- Carries one drone motor on top of an arm tube.
- Datum: motor axis, x outward along the arm.
- Motors have M3 holes on 16, 19, 25 or 30 mm circles, and a shaft end that may stick out below.
- The plate rests on two clamps at x = ±25, each 5.4 mm thick and 31 mm wide. Four M3 screws at (±25, ±12.75) pull it down.
- The tube's top lies 2.5 mm under the plate.
- Lift: 20 N upward.
- When the arm folds, anything more than 41 mm outboard hits the landing gear.
- Low mass, outdoor use, 1,800 a year.

Between clamps 50 mm apart, 20 N bends the plate with at most 20 x 50 / 4 = 250 N mm. In 2 mm carbon-fibre epoxy sheet, the weakest section runs through the centre hole and two slots, where 15.8 mm of width is left. That gives about 24 MPa, and the sheet bears 550.

Eight radial slots, 3.1 mm wide, take all four hole circles, so one plate serves every motor. They need more width than the clamps do: the strip is 32 mm wide, with a round waist of 41 mm about the motor. A 10 mm hole clears the shaft end, which has 4.5 mm down to the tube.

The motor's screws go in from below. A low button head of 1.65 mm fits the 2.5 mm above the tube, but the motor has to be fixed before the plate goes on.

The nose ends 34 mm out, clear of the landing gear, and has a curved strap slot. Routing makes outline, slots and holes without a tool of its own.

The part in CadQuery (millimetres):

```python
"""Motor plate."""

import math

import cadquery as cq

MOUNT_CLEARANCE = 3.2
CLAMP_PITCH = 50
CLAMP_SCREW_PITCH = 25.5
MOUNT_SCREWS = [(i * CLAMP_PITCH / 2, j * CLAMP_SCREW_PITCH / 2) for i in (-1, 1) for j in (-1, 1)]
MOTOR_PLATE_T = 2
MOTOR_PLATE_W = 32
MOTOR_WAIST_D = 41
MOUNT_END, MOUNT_NOSE, MOUNT_END_R = 31.5, 34, 42
MOTOR_BORE, MOTOR_SLOT_W = 10, 3.1
MOTOR_SLOTS = {0: (8, 12.5), 45: (9.5, 15)}  # M3 motor feet on 16, 19, 25 and 30 mm circles


def mount_strip(nose, width, thickness):
    """A strip with bowed ends."""
    bow = MOUNT_END_R - math.sqrt(MOUNT_END_R**2 - (width / 2) ** 2)
    left, right = bow - MOUNT_END, nose - bow
    return (
        cq.Workplane("XY")
        .moveTo(left, -width / 2)
        .lineTo(right, -width / 2)
        .threePointArc((nose, 0), (right, width / 2))
        .lineTo(left, width / 2)
        .threePointArc((-MOUNT_END, 0), (left, -width / 2))
        .close()
        .extrude(thickness)
        .edges("|Z")
        .fillet(1.5)
    )


def arc_slot(centre, radius, half_angle, width, thickness):
    """A round-ended slot along an arc about (centre, 0)."""
    c, s = math.cos(math.radians(half_angle)), math.sin(math.radians(half_angle))
    inner, outer = radius - width / 2, radius + width / 2
    tip = (radius * c - width / 2 * s, radius * s + width / 2 * c)
    return (
        cq.Workplane("XY", origin=(centre, 0, 0))
        .moveTo(outer * c, -outer * s)
        .threePointArc((outer, 0), (outer * c, outer * s))
        .threePointArc(tip, (inner * c, inner * s))
        .threePointArc((inner, 0), (inner * c, -inner * s))
        .threePointArc((tip[0], -tip[1]), (outer * c, -outer * s))
        .close()
        .extrude(thickness)
    )


waist = cq.Workplane("XY").circle(MOTOR_WAIST_D / 2).extrude(MOTOR_PLATE_T)
plate = (
    mount_strip(MOUNT_NOSE, MOTOR_PLATE_W, MOTOR_PLATE_T)
    .union(waist)
    .edges("|Z")
    .edges(cq.selectors.BoxSelector((-20, -20, -1), (20, 20, MOTOR_PLATE_T + 1)))
    .fillet(3)
)

plate = plate.pushPoints([(0, 0)]).circle(MOTOR_BORE / 2).cutBlind(MOTOR_PLATE_T)
for angle, (inner, outer) in MOTOR_SLOTS.items():
    plate = (
        plate.polarArray((inner + outer) / 2, angle, 360, 4)
        .slot2D(outer - inner + MOTOR_SLOT_W, MOTOR_SLOT_W)
        .cutBlind(MOTOR_PLATE_T)
    )
plate = plate.cut(arc_slot(MOUNT_NOSE - MOUNT_END_R, MOUNT_END_R - 4, 11, 4, MOTOR_PLATE_T))

result = plate.pushPoints(MOUNT_SCREWS).circle(MOUNT_CLEARANCE / 2).cutBlind(MOTOR_PLATE_T)
```
